This plate carries a track unit on the side facing the robot's box, 11 mm away. Origin midway between axles, x along, y up, mm.

Worm cases at x ±225 take six M5 at radius 58, at 0, 72, 108, 180, 252 and 288°. The case at −225 slides 3 outward and 6 inward. Each has a 26 mm sensor at its centre.

Cross pieces take M4: x −125, −45, 35, 115 at y 10, −43, −61; x −150, −75, 0, 75 at y −61; x 153 at y −43, −61.

Links to the box, x 96 and −84: M6 at y 14 and −25, 5 mm dowel at −5. Each brings 530 N and 55 N m.

Also an M20 x 1.5 gland at (55, −26), a grommet (14 mm hole, 1.5 mm panel) at (0, 30), and spanner access from below to a nut at (−134, −44). The belt runs 75 from the axle line. Two a year.

I cut the plate by laser from 5 mm 6061, then rout pockets in its inner face and drill it in a jig. Its ends are rounded at 67 mm about each axle, which leaves 8 mm to the belt, or 2 mm at the sliding end when its case is fully in.

The pockets are 3.5 mm deep and leave 1.5 mm, which is also the panel that the grommet needs. They stop short of both links, so the 55 N m enters full thickness, and short of the gland, whose thread gets about three turns in 5 mm.

At the fixed end the M5 screws are countersunk, as are all the M4s, so their heads stay out of the 11 mm gap. At the sliding end the six holes and the 30 mm sensor window are slots, 9 mm longer than wide, and take ordinary heads. A slot 8 mm wide, open at the lower edge and reaching up to y −30, lets the spanner onto the nut.

The part in FreeCAD (millimetres):

```python
"""Inner plate."""

import math
import FreeCAD as App
import Part
from FreeCAD import Vector

WHEELBASE = 450
EDGE_BREAK = 0.3  # on the cut edges that a hand meets
SLIP = 0.02
BOX_SLOPE = 36
HARNESS_X = 55
HARNESS_H = 10
HARNESS_Y = HARNESS_H - BOX_SLOPE
GROMMET_HOLE = 14
GLAND_THREAD = 20
LINK_T = 12
LINK_H = 14
LAP_X = 90
LINK_X = (LINK_T / 2 + LAP_X, LINK_T / 2 - LAP_X)
LINK_POST = 4
LINK_BOTTOM = LINK_POST - BOX_SLOPE
LINK_SCREW_Y, LINK_DOWEL_Y = (14, LINK_BOTTOM + LINK_H / 2), -5
DOWEL_D = 5
PLATE_R, PLATE_T = 67, 5
COLUMN_X = (-125, -45, 35, 115)
COLUMN_Y = (26, 10, -43, -61)
INNER_COLUMN_Y = COLUMN_Y[1:]  # the flipper motors pass where the top one would be
BAR = 12
BAR_X = (-150, -75, 0, 75)
BAR_Y = BAR / 2 - PLATE_R
BRACKET_X = 153
BRACKET_INNER_Y = (-43, BAR_Y)
TAKE_UP = (-3, 6)  # travel of the idler axle along X, from taut to slack
POCKET_DEPTH = 3.5  # in the side plates' inner faces
INNER_POCKETS = ((-118, -52, 24, 60), (-118, -94, -50, 40), (-70, -52, -50, 40), (-38, 28, -50, 60), (-38, 108, 24, 60), (42, 84, -6, 60), (122, 145, -50, 60), (191, 259, -34, 34), (-258, -190, -34, 34))
POCKET_R = 7
SPANNER_SLOT = (-136, 8, -30)  # middle, width, top: way to the stay's nut from under the belly
SENSOR_WINDOW = 30
SENSOR_LEAD_Y = 30
CASE_BOLT_R = 58
CASE_BOLT_ANGLES = (0, 72, 108, 180, 252, 288)
CLEARANCE = {4: 4.5, 5: 5.5, 6: 6.6}
SUNK_HEAD = 2.24  # ISO 10642, times the thread


def polar(radius, angle):
    return radius * math.cos(math.radians(angle)), radius * math.sin(math.radians(angle))


CASE_BOLTS = [polar(CASE_BOLT_R, a) for a in CASE_BOLT_ANGLES]
INNER_SCREWS = [(x, y) for x in COLUMN_X for y in INNER_COLUMN_Y] + [(x, BAR_Y) for x in BAR_X] + [(BRACKET_X, y) for y in BRACKET_INNER_Y]


def sunk(d, depth):
    """A countersunk clearance hole, up from its mouth."""
    mouth, hole = SUNK_HEAD * d, CLEARANCE[d]
    head = (mouth - hole) / 2
    cone = Part.makeCone(mouth / 2, hole / 2, head)
    return cone.fuse(Part.makeCylinder(hole / 2, depth - head, Vector(0, 0, head)))


def flat_faces(piece):
    """The underside and the top of a plate."""
    faces = sorted(piece.Faces, key=lambda f: f.CenterOfMass.z)
    return faces[0], faces[-1]


def loop(x0, x1, r):
    """The line round two equal circles on the X axis."""
    return Part.Wire([
        Part.LineSegment(Vector(x0, -r, 0), Vector(x1, -r, 0)).toShape(),
        Part.Arc(Vector(x1, -r, 0), Vector(x1 + r, 0, 0), Vector(x1, r, 0)).toShape(),
        Part.LineSegment(Vector(x1, r, 0), Vector(x0, r, 0)).toShape(),
        Part.Arc(Vector(x0, r, 0), Vector(x0 - r, 0, 0), Vector(x0, -r, 0)).toShape(),
    ])


def slot(x0, x1, r):
    """A solid slot through the plate's thickness."""
    return Part.Face(loop(x0, x1, r)).extrude(Vector(0, 0, PLATE_T))


def idler_slot(d, x=0, y=0):
    """A slot over the idler's take-up, round a point that is measured from its axle."""
    return slot(TAKE_UP[0], TAKE_UP[1], d / 2).translated(Vector(x - WHEELBASE / 2, y, 0))


def pockets(boxes):
    solids = []
    for x0, x1, y0, y1 in boxes:
        box = Part.makeBox(x1 - x0, y1 - y0, POCKET_DEPTH, Vector(x0, y0, PLATE_T - POCKET_DEPTH))
        upright = [e for e in box.Edges if e.BoundBox.ZLength > POCKET_DEPTH / 2]
        solids.append(box.makeFillet(POCKET_R, upright))
    return solids[0].multiFuse(solids[1:]).removeSplitter()


plate = slot(-WHEELBASE / 2, WHEELBASE / 2, PLATE_R)
holes = [idler_slot(SENSOR_WINDOW)] + [idler_slot(CLEARANCE[5], x, y) for x, y in CASE_BOLTS]
for d, places in ((SENSOR_WINDOW, [(WHEELBASE / 2, 0)]), (GROMMET_HOLE, [(0, SENSOR_LEAD_Y)]), (GLAND_THREAD, [(HARNESS_X, HARNESS_Y)]),  # M20 x 1.5 for the gland
                  (CLEARANCE[6], [(x, y) for x in LINK_X for y in LINK_SCREW_Y]), (DOWEL_D + SLIP, [(x, LINK_DOWEL_Y) for x in LINK_X])):
    holes += [Part.makeCylinder(d / 2, PLATE_T, Vector(x, y, 0)) for x, y in places]
reach = PLATE_R + SPANNER_SLOT[2] - SPANNER_SLOT[1] / 2
spanner_slot = slot(-reach, reach, SPANNER_SLOT[1] / 2)
spanner_slot.Placement = App.Placement(Vector(SPANNER_SLOT[0], -PLATE_R, 0), App.Rotation(Vector(0, 0, 1), 90))
holes.append(spanner_slot)
plate = plate.cut(holes)

outside, inside = flat_faces(plate)
sensor_windows = sorted(outside.Wires, key=lambda w: w.Length)[-3:-1]  # the longest is the outline
plate = plate.makeChamfer(EDGE_BREAK, [edge for rim in (outside.OuterWire, inside.OuterWire, *sensor_windows) for edge in rim.Edges])

plate = plate.cut(pockets(INNER_POCKETS))
screws = [sunk(4, PLATE_T).translated(Vector(x, y, 0)) for x, y in INNER_SCREWS]
screws += [sunk(5, PLATE_T).translated(Vector(WHEELBASE / 2 + x, y, 0)) for x, y in CASE_BOLTS]
plate = plate.cut(screws)

result = plate.removeSplitter()
Part.show(result)
```
